- Holds one end of a wire that keeps a long key level, and guides that end of the key.
- Datum: circuit board top, below the middle of an eye on the key. The wire runs along x.
- Wire: 1.2 mm, axis at y = -9.5, z = 3.5. It turns 23 degrees at each stroke and is pushed in by hand. Its crank passes 2.1 mm to one side of the datum.
- Eye: 6 mm wide in y, 3.8 high, 1.25 thick, centre at z = 7.5; it sinks 4 mm. It must not twist or rattle.
- The key's 5.6 mm boss follows the eye down to z = 8.3.
- Board: 1.6 mm thick, with 3 mm holes at y = ±5.55 and 4.4 mm free beneath. No tools or screws.
- Six per keyboard: 180,000 a year.

A wire turns in it at every keystroke and it has to snap in, so I choose acetal, which slides well and flexes. The whole hook is a flat profile 1.6 mm thick, narrow enough for the crank to pass, and simple to mould.

Two posts, 9 mm high and 6.3 mm apart, guide the eye with 0.15 mm a side; the boss fits between them too. Their base is 1.5 mm thick, and the eye stops 0.1 mm above it.

The wire sits in a clip with a 1.4 mm bore, whose 1.12 mm mouth it must spread by 0.08 mm.

Two legs, 1 mm thick, pass through the board and catch with 0.5 mm barbs. They hang from arms above the board, so 5.7 mm can flex. Bending in by 0.48 mm strains them 1.5 x 1 x 0.48 / 5.7² = 2.2%, which acetal takes.

The barbs catch at z = -1.8, which leaves 0.2 mm for the board's tolerance. Such boards are commonly 1.6 ± 0.16 mm, and barbs at z = -1.6 would be up to 0.16 mm short: in a thicker board they would stay in the holes and not catch. Mine clear a 1.76 mm board by 0.04 mm, but leave the hook 0.2 mm of play on a 1.6 mm board and 0.36 mm on a 1.44 mm one, so the first keyboards must be tried for rattle.

The part in CadQuery (millimetres):

```python
"""Wire hook."""

import cadquery as cq

PCB = 1.6
LEVEL_D = 1.2
LEVEL_ARM = 9.5
LEVEL_Z = 3.5
EYE_W = 6
HOOK_T = 1.6
HOOK_R = 1.8
HOOK_BASE = 1.5
POST_Y = 4.8
POST_H = 9
LEG_Y = 6.8
LEG_T = 1
BARB = 0.5
CATCH = PCB + 0.2  # depth at which the barbs catch, clear of a thick board

top = LEVEL_Z + HOOK_R

# posts and barbed legs, with the eye between the posts
hook = (
    cq.Workplane("YZ")
    .rect(POST_Y, POST_H, centered=False)
    .extrude(HOOK_T / 2, both=True)
    .polyline([
        (0, top),
        (0, top - 1.4),
        (LEG_Y - LEG_T, top - 1.4),
        (LEG_Y - LEG_T, -CATCH - 1.6),
        (LEG_Y - 0.3, -CATCH - 1.6),
        (LEG_Y + BARB, -CATCH - 0.2),
        (LEG_Y + BARB, -CATCH),
        (LEG_Y, -CATCH),
        (LEG_Y, top),
    ])
    .close()
    .extrude(HOOK_T / 2, both=True)
    .mirror("XZ", union=True)
    .moveTo(0, HOOK_BASE + POST_H / 2)
    .rect(EYE_W + 0.3, POST_H)
    .extrude(HOOK_T / 2, both=True, combine="cut")
)

# arm and holder for the level wire, open to the outside
hook = (
    hook
    .moveTo(-LEVEL_ARM, LEVEL_Z / 2)
    .rect(2 * HOOK_R - 0.2, LEVEL_Z)
    .extrude(HOOK_T / 2, both=True)
    .moveTo(-(LEVEL_ARM + POST_Y) / 2, top - 1.4 / 2)
    .rect(LEVEL_ARM - POST_Y, 1.4)
    .extrude(HOOK_T / 2, both=True)
    .moveTo(-LEVEL_ARM, LEVEL_Z)
    .circle(HOOK_R)
    .extrude(HOOK_T / 2, both=True)
    .moveTo(-LEVEL_ARM, LEVEL_Z)
    .circle(LEVEL_D / 2 + 0.1)
    .extrude(HOOK_T / 2, both=True, combine="cut")
    .moveTo(-LEVEL_ARM - HOOK_R, LEVEL_Z)
    .rect(2 * HOOK_R, LEVEL_D - 0.08)
    .extrude(HOOK_T / 2, both=True, combine="cut")
)

result = hook
```
